This part closes the rear of a servo motor's body, holds the shaft's rear bearing and carries the encoder's read head. Datum: shaft axis and the body's rear face, in mm, seen from behind.

- Body: bore 35.4; four M3 countersunk tie screws on a 31 square; a 2 mm dowel at (16.4, −11.5), 2.5 proud.
- Bearing 16 × 5, from 4 ahead of the face to 1 behind it. It must slide, under a wave washer 0.9 high that presses with 20 N. Side load 13 N.
- Shaft 5 across passes through.
- Read head sits 4 behind the face: M2.5 screws at (±10.45, 14.7), aligning recesses 2.44 across at (±8.6, 11.4).
- Two M2 board spacers at (11, −11) and (16.3, 9.5).
- Three 1.3 mm wires pass at 15.2 below the axis; six 0.8 mm wires pass on the right, within 4.2 of mid-height, from 12.3 outwards.
- A cover 38 wide inside slides over it; two bosses in its floor, 5.7 wide at ±9, rise to −14.85.
- The controller board slides out over the top edge, its solder tails 19.8 above the axis.
- In the body's bore, a circuit board ends 5 ahead of the face; its pins, 16 from the axis, reach 4.5 ahead.
- 1,500 a year.

The bearing must sit true to the body's bore, so the spigot (35.36) and the bearing seat (16.02) are milled in one clamping, from 6061-T6. At this volume that needs no special tooling.

The plate is 4 mm thick. The seat runs 6.4 mm deep, from a boss 4.5 mm ahead of the face to a floor 1.9 behind it, which leaves the wave washer its 0.9 mm. A 10 mm hole clears the shaft and the bearing's inner ring.

The outline is 37.5 square, so the cover passes with 0.25 a side. One notch at the bottom, 24.4 wide and cut up to −13.5, clears both bosses and the three thick wires. Another on the right, 10.5 high and cut in to 11, passes the six thin ones.

Two studs 2.4 across and 0.5 high align the read head, so its screws only clamp. The tie screws' countersinks come within about 0.1 mm of the plate's edge, the price of a 31 square inside this cover.

CAD program (build123d, mm):

```python
"""Bearing carrier."""

from build123d import *

WIDTH = 42
HALF = WIDTH / 2  # half the motor's width
FLANGE_L = 14.5
BODY_L = 50.5
COVER_X = FLANGE_L + BODY_L
WALL = 2
LEAD_IN = 0.3
SPIGOT_PLAY = 0.04
INSIDE, INSIDE_R = HALF - WALL, 3
BOLT_SQUARE = 31
BOLTS = [(a * BOLT_SQUARE / 2, b * BOLT_SQUARE / 2) for a, b in ((1, 1), (-1, 1), (-1, -1), (1, -1))]
M2 = 2
M2_5 = 2.5
M3 = 3
CLEAR = {M2_5: 3, M3: 3.4}
CONE_D = {M2_5: 5.5, M3: 6.3}
PORT_BLEND = 0.4
DOWEL_AT = (16.4, -11.5)
DOWEL_HOLE, DOWEL_DEEP = 2.05, 3
SEAT_PLAY = 0.02
REAR_BEARING, REAR_X = (5, 8.5, 9.1, 16, 5), 61  # 625-2Z/C3
WAVE_H = 0.9
REAR_BORE = 35.4
CARRIER_T, CARRIER_PLAY, CARRIER_SPIGOT, SPIGOT_FLAT = 4, 0.25, 3, 12.5  # the controller board slides out over its top edge
BOSS_D, BOSS_L, TAIL_HOLE = 20, 4.5, 10
REAR_SEAT = REAR_BEARING[3] + SEAT_PLAY
PHASE_NOTCH_W, PHASE_NOTCH_V, HALL_NOTCH_W, HALL_NOTCH_U, NOTCH_R = 24.4, -13.5, 10.5, 11, 3.2
HEAD_HOLES = [(-10.45, 14.7), (10.45, 14.7)]
STUDS = [(-8.6, 11.4), (8.6, 11.4)]
STUD_D = 2.4
STUD_H = 0.5
SPACERS = [(11, -11), (16.3, 9.5)]
UP, DOWN = (Align.CENTER, Align.CENTER, Align.MIN), (Align.CENTER, Align.CENTER, Align.MAX)


def rounded_outline(corners):
    """A face through corners (u, v, radius)."""
    with BuildSketch() as outline:
        with BuildLine():
            Polyline([c[:2] for c in corners], close=True)
        make_face()
        for u, v, radius in corners:
            if radius:
                fillet(outline.vertices().sort_by_distance((u, v, 0))[0], radius)
    return outline.sketch


def mirrored(half):
    """The corners of a symmetric outline, anticlockwise, from those of its +u half."""
    return half + [(-u, v, r) for u, v, r in half[::-1] if u]


def carrier_corners():
    edge, r = INSIDE - CARRIER_PLAY, INSIDE_R - CARRIER_PLAY
    low, side = PHASE_NOTCH_W / 2, HALL_NOTCH_W / 2
    half = [(low, PHASE_NOTCH_V, NOTCH_R), (low, -edge, PORT_BLEND), (edge, -edge, r), (edge, edge, r)]
    notch = [(edge, -side, PORT_BLEND), (HALL_NOTCH_U, -side, NOTCH_R), (HALL_NOTCH_U, side, NOTCH_R), (edge, side, PORT_BLEND)]
    return half[:3] + notch + mirrored(half)[3:]


def rims(part, z, diameter):
    """The round edges of that diameter about the axis, at height z."""
    return [e for e in part.edges().filter_by(GeomType.CIRCLE) if abs(e.radius - diameter / 2) < 1e-4 and (e.arc_center - Vector(0, 0, z)).length < 1e-4]


floor, spigot_d = REAR_X + REAR_BEARING[4] + WAVE_H - COVER_X, REAR_BORE - SPIGOT_PLAY
with BuildPart() as carrier:
    Cylinder(spigot_d / 2, CARRIER_SPIGOT, align=DOWN)
    chamfer(carrier.edges().group_by(Axis.Z)[0], LEAD_IN)
    split(bisect_by=Plane.XZ.offset(-SPIGOT_FLAT), keep=Keep.TOP)  # keeps the read head's screw holes clear of the spigot
    extrude(rounded_outline(carrier_corners()), amount=BOSS_L, dir=(0, 0, -1), mode=Mode.INTERSECT)
    extrude(rounded_outline(carrier_corners()), amount=CARRIER_T)
    Cylinder(BOSS_D / 2, BOSS_L, align=DOWN)
    with Locations((0, 0, floor)):
        Cylinder(REAR_SEAT / 2, floor + BOSS_L, align=DOWN, mode=Mode.SUBTRACT)  # the outer ring slides here
    Hole(TAIL_HOLE / 2)
    chamfer(rims(carrier, -BOSS_L, REAR_SEAT), LEAD_IN)
    with Locations(*[(u, v, CARRIER_T) for u, v in BOLTS]):
        CounterSinkHole(CLEAR[M3] / 2, CONE_D[M3] / 2, counter_sink_angle=90)
    for places, diameter in ((HEAD_HOLES, M2_5), (SPACERS, M2)):
        with Locations(*places):
            Hole(diameter / 2)
    with Locations(DOWEL_AT):
        Cylinder(DOWEL_HOLE / 2, DOWEL_DEEP, align=UP, mode=Mode.SUBTRACT)
    with Locations(*[(u, v, CARRIER_T) for u, v in STUDS]):
        Cylinder(STUD_D / 2, STUD_H, align=UP)

result = carrier.part
```
